- One finger of a robot gripper that holds books and loose leaves.
- Datum: x = 0 is the face of the gripper's slide, z = 0 the middle of the grip.
- The slide has two M4 threads along x, at y 12 and z 18 and 28. The cap heads are 4 mm high.
- A rubber pad, 2 mm thick, is bonded to the face that looks at the book. It covers x 15 to 43 and y ±27, and lies at z 34 to 36 when open.
- The slide closes by 34 mm. A second finger, turned half a turn about x, closes equally from the other side, and they may not touch.
- The finger enters an 80 mm wide notch in a paper tray.
- Grip force is 140 N, at worst at the tip.
- 24 a year.

The two fingers must pass each other as they close, so each keeps its root on its own side. The root starts at y 1, which leaves 2 mm between them.

The finger is a plate 60 mm wide and 6 mm thick, reaching to x 45. It backs the whole pad and fits the 80 mm notch. Below y 1 the plate begins only at x 13. The other jaw's root is 8 mm thick with 4 mm screw heads, so it slides past with 1 mm to spare.

The weakest section is the plate just in front of the root, 29 mm wide and 6 mm thick. With 140 N at the tip it bends under 140 × 37 = 5,180 N mm. That is about 30 MPa, low for 6061-T6.

The L shape is milled from a block in two set-ups, which keeps the pad's face square to the slide.

CAD program (CadQuery, mm):

```python
"""Jaw."""

import cadquery as cq

CLEAR = {3: 3.4, 4: 4.5, 5: 5.5, 6: 6.6, 8: 9, 10: 11, 12: 13.5}
JAW_REACH = 45
JAW_OUTLINE = [(0, 1), (0, 30), (JAW_REACH, 30, 6), (JAW_REACH, -30, 6), (13, -30, 3), (13, 1, 4.5)]
JAW_ROOT, JAW_LEVELS = ((0, 8), (1, 30)), (12, 36, 42)
JAW_SCREWS = [(12, 18), (12, 28)]


def make_jaw():
    """Both jaws are alike; each root keeps to its own side, so that they pass as they close."""
    bottom, middle, top = JAW_LEVELS
    (x0, x1), (y0, y1) = JAW_ROOT

    # a third number rounds that corner
    jaw = (
        cq.Workplane("XY", origin=(0, 0, middle))
        .polyline([p[:2] for p in JAW_OUTLINE])
        .close()
        .extrude(top - middle)
    )
    for u, v, *radius in JAW_OUTLINE:
        if radius:
            corner = cq.selectors.NearestToPointSelector((u, v, (middle + top) / 2))
            jaw = jaw.edges("|Z").edges(corner).fillet(radius[0])

    root = cq.Workplane("XY", origin=(x0, y0, bottom)).box(
        x1 - x0, y1 - y0, middle - bottom, centered=False
    )
    screws = cq.Workplane("YZ").pushPoints(JAW_SCREWS).circle(CLEAR[4] / 2).extrude(x1)
    return jaw.union(root).cut(screws)


result = make_jaw()
```
